Between its two end feet, whose inner edges are 1,045 mm apart, the 12 mm aluminium base plate of a microplate handler needs a support at mid-length, since a robot runs along rails on it. The end feet are 11 mm high and the base is 191 mm deep; from the base's centre, its two M5 threads, 12 mm deep, lie 30 mm right and 40 mm back, and 30 mm left and 40 mm forward. The machine puts up to 850 N on its three feet, of which the middle one may take five eighths, 530 N, on a bench that is wiped with ethanol; 60 are made a year.

This support shortens the base plate's free span from 1,045 mm to (1,045 - 112) / 2 = 466.5 mm. Sag under a given load grows with the cube of the span, so the plate taken alone sags about a tenth as much.

The foot is a plain block, 112 x 191 x 11 mm. The height has to equal that of the end feet, or the machine would rock or the middle would hang free. The length of 191 mm supports the base over its whole depth, under the rails as well as the cabinet. Pressure is no concern: 530 N on 112 x 191 mm is 0.025 MPa.

It is milled from aluminium 6061-T6 and anodised against the wiping. Two M5 screws enter from below with their heads sunk 6 mm, which keeps them clear of the bench and leaves 5 mm of metal to clamp. The corners are rounded to 20 mm.

CAD program (FreeCAD, mm):

```python
"""Middle foot."""

import FreeCAD as App
import Part
from FreeCAD import Vector

FRONT = -126
BACK = 65
FOOT_H = 11
MID_FOOT_L = 112
FOOT_SCREW_Y = 40
FOOT_SCREW_X = 30
MID_Y = (FRONT + BACK) / 2
CLEAR = {2.5: 2.9, 3: 3.4, 4: 4.5, 5: 5.5, 6: 6.6}
CAP = {2: 3.8, 2.5: 4.5, 3: 5.5, 4: 7, 5: 8.5, 6: 10}


def box(x0, x1, y0, y1, low, high, r):
    """A block with rounded upright edges."""
    block = Part.makeBox(x1 - x0, y1 - y0, high - low, Vector(x0, y0, low))
    upright = [e for e in block.Edges if e.BoundBox.ZLength > (high - low) / 2]
    return block.makeFillet(r, upright)


def counterbore(shape, places, d, depth, sunk):
    """For cap screws whose heads seat at the places."""
    for place in places:
        under = place - Vector(0, 0, sunk)
        shape = shape.cut(Part.makeCylinder(CLEAR[d] / 2, sunk + depth, under))
        shape = shape.cut(Part.makeCylinder((CAP[d] + 1) / 2, sunk, under))
    return shape


FOOT_SEATS = [Vector(-FOOT_SCREW_X, -FOOT_SCREW_Y, 6), Vector(FOOT_SCREW_X, FOOT_SCREW_Y, 6)]

foot = box(-MID_FOOT_L / 2, MID_FOOT_L / 2, FRONT - MID_Y, BACK - MID_Y, 0, FOOT_H, 20)
foot = counterbore(foot, FOOT_SEATS, 5, FOOT_H, 6)

result = foot
Part.show(result)
```
